Design the piece that joins a servo motor to a large reducer in a robot's shoulder and closes the grease room between them. Datum is the outer face of the reducer's case flange, 424 mm across, held by 24 M12 screws on a 400 mm circle that also pass through your piece. A 366 mm spigot with an O-ring stands 15 mm proud of it. Inside, screw heads turn up to 31 mm high and 260 across. The motor's face must sit 95 mm out; it has a 114.3 mm pilot and four M12 screws on a 200 mm circle, weighs 45 kg and gives 143 N m at the peak. A dust cover with a 172 mm square window rests 75 mm out on four M5 screws, 95 from the axis. The flange lies in a 432 mm bore. Old grease must be able to leave near the top, by an M8×1 tube through a 17 mm hole in that bore's wall, 30 mm out and, seen from the motor, 15° clockwise from the top. Two per robot, 300 a year.

The shape is a bell with a wide flange and a raised middle, which sand casting in ductile iron gives over a single core. The loads are small; alignment and tightness matter.

The flange is 20 mm thick, with spot-faced seats for the 24 screws. These seats are 20 mm across. An M12 head is 18 and can lie 0.75 mm off centre in its 13.5 mm hole, so it needs 19.5; on a seat no wider than itself it would ride on the rim. The room inside is 320 across and 37 high, so the turning screw heads pass 6 mm under the roof. The roof round the raised middle is 18 mm thick and the side wall 23 to 26; only 6 mm remain outside the inner corner of the spigot's seat, which is ample for a 45 kg motor. A pad 168 mm square rises through the cover's window to the motor, and four small bosses beside it carry the cover.

The input gear sits on the motor shaft, so the motor must be true to the reducer. I finish the 114.3 mm bore from the reducer's side, in the same clamping as the 366 mm seat. That seat opens with a lead-in 3 mm long at 30°, which eases the O-ring in. A boss near the top has an M8×1 thread into the room, where old grease and air leave.

The part in CadQuery (millimetres):

```python
"""Motor adapter. z is the reducer's: the datum, the outer face of its case flange, lies at z = 140, and the motor is toward +z. +y is up."""

import math
import cadquery as cq


def polar(r, angle):
    return r * math.cos(math.radians(angle)), r * math.sin(math.radians(angle))


def ring(r, count, first=0):
    return [polar(r, first + 360 * k / count) for k in range(count)]


DRAFT = 1.2
LEAD_IN, RING_LEAD_IN = 1, (3, 30)  # the long one eases an O-ring in
DRILL_POINT = 140
PITCH = {5: 0.8, 12: 1.75}
TAP_DRILL = {5: 4.2, 12: 10.2}
CLEAR = {12: 13.5}
GREASE_THREAD, GREASE_PITCH, GREASE_DEPTH, GREASE_WAY = 8, 1, 12, 5  # for DIN 71412 nipples and DIN 906 plugs

# The reducer
REDUCER_LENGTH = 155
REDUCER_SPIGOT = 366  # the case on the motor side
REDUCER_FLANGE = 424
REDUCER_FACE = 140
CASE_CIRCLE = 200
CASE_HOLES = ring(CASE_CIRCLE, 24, 7.5)

# The motor
MOTOR_PILOT = 114.3
MOTOR_SCREWS = ring(100, 4, 45)

ADAPTER_FLANGE, ADAPTER_ROOM, ADAPTER_WALL, ADAPTER_TOP, ADAPTER_ROOF, ADAPTER_PAD = 160, (320, 177), 18, 213, 203, 168  # its pad stands through the cover and bears the motor
VENT_ANGLE, VENT_Z, VENT_BOSS = 75, 170, (20, 192)  # the boss's width and radius
ADAPTER_VENT = cq.Plane(origin=(*polar(VENT_BOSS[1], VENT_ANGLE), VENT_Z), xDir=(0, 0, 1), normal=(*polar(1, VENT_ANGLE), 0))
MOTOR_FACE = 235
COVER_SEAT = 215
DRUM_SCREWS = ring(95, 4)
DRUM_SCREW_BOSS = 16


def up(z):
    return cq.Workplane("XY", origin=(0, 0, z))


def turned(profile):
    """A body of revolution about z, from (radius, z) corners."""
    return cq.Workplane("XZ").polyline(profile).close().revolve(360, (0, 0, 0), (0, 1, 0))


def circles(r):
    """Picks the circular edges of one radius."""
    return lambda e: e.geomType() == "CIRCLE" and abs(e.radius() - r) < 0.01


def tapped(workplane, d, core, pitch, depth, spots=((0, 0),)):
    """Blind tapped holes, with the drill's run-out and point below the thread."""
    deep = depth + 3 * pitch
    tip = deep + core / 2 / math.tan(math.radians(DRILL_POINT / 2))
    hole = turned([(0, -tip), (core / 2, -deep), (core / 2, -depth), (d / 2, -depth), (d / 2, 0), (0, 0)]).val()
    return workplane.pushPoints(spots).eachpoint(lambda loc: hole.moved(loc), True)


flange, room = REDUCER_FLANGE / 2, ADAPTER_ROOM[0] / 2

# The casting
adapter = turned([
    (room + 2, REDUCER_FACE), (flange + 1, REDUCER_FACE), (flange, ADAPTER_FLANGE), (room + 27, ADAPTER_FLANGE),
    (room + ADAPTER_WALL, ADAPTER_ROOM[1] + ADAPTER_WALL), (136, ADAPTER_ROOM[1] + ADAPTER_WALL),
    (132, ADAPTER_TOP), (0, ADAPTER_TOP), (0, ADAPTER_ROOF), (78, ADAPTER_ROOF), (84, ADAPTER_ROOM[1]), (room, ADAPTER_ROOM[1])])
for radius, r in ((room + 27, 3), (room + ADAPTER_WALL, 14), (136, 6), (78, 8), (84, 8), (room, 8)):
    adapter = adapter.edges().filter(circles(radius)).fillet(r)

pad = (
    up(ADAPTER_TOP)
    .placeSketch(cq.Sketch().rect(ADAPTER_PAD, ADAPTER_PAD).vertices().fillet(14))
    .extrude(MOTOR_FACE - ADAPTER_TOP, taper=DRAFT)
)
vent_start = room + 10
vent_boss = (
    cq.Workplane(cq.Plane(
        origin=(*polar((vent_start + VENT_BOSS[1]) / 2, VENT_ANGLE), ADAPTER_FLANGE - 1),
        xDir=(*polar(1, VENT_ANGLE), 0), normal=(0, 0, 1)))
    .placeSketch(cq.Sketch().rect(VENT_BOSS[1] - vent_start, VENT_BOSS[0]).vertices().fillet(3))
    .extrude(2 * (VENT_Z - ADAPTER_FLANGE), taper=DRAFT)
)
screw_bosses = up(ADAPTER_TOP).pushPoints(DRUM_SCREWS).circle(DRUM_SCREW_BOSS / 2).extrude(COVER_SEAT - ADAPTER_TOP)
adapter = adapter.union(pad).union(vent_boss).union(screw_bosses)

# The reducer's seat
seat, seat_end = REDUCER_SPIGOT / 2, REDUCER_LENGTH + 1
adapter = adapter.cut(turned([
    (0, REDUCER_FACE), (seat + RING_LEAD_IN[0] * math.tan(math.radians(RING_LEAD_IN[1])), REDUCER_FACE),
    (seat, REDUCER_FACE + RING_LEAD_IN[0]), (seat, seat_end), (0, seat_end)]))

# The vent
adapter = (
    adapter
    .cut(tapped(cq.Workplane(ADAPTER_VENT), GREASE_THREAD, GREASE_THREAD - GREASE_PITCH, GREASE_PITCH, GREASE_DEPTH))
    .cut(cq.Workplane(ADAPTER_VENT).circle(GREASE_WAY / 2).extrude(-(VENT_BOSS[1] + 6 - room)))
)

# The motor's seat and screws
adapter = (
    adapter
    .cut(up(ADAPTER_ROOF).circle(MOTOR_PILOT / 2).extrude(MOTOR_FACE - ADAPTER_ROOF))
    .edges().filter(circles(MOTOR_PILOT / 2)).chamfer(LEAD_IN)
    .cut(tapped(up(MOTOR_FACE), 12, TAP_DRILL[12], PITCH[12], 24, MOTOR_SCREWS))
)

# The drum's screws
adapter = adapter.cut(tapped(up(COVER_SEAT), 5, TAP_DRILL[5], PITCH[5], 12, DRUM_SCREWS))

# The case's screws
adapter = adapter.cut(
    up(REDUCER_FACE).pushPoints(CASE_HOLES).circle(CLEAR[12] / 2).extrude(ADAPTER_FLANGE - REDUCER_FACE))  # room for an 18 mm head that lies 0.75 off centre

result = adapter
```
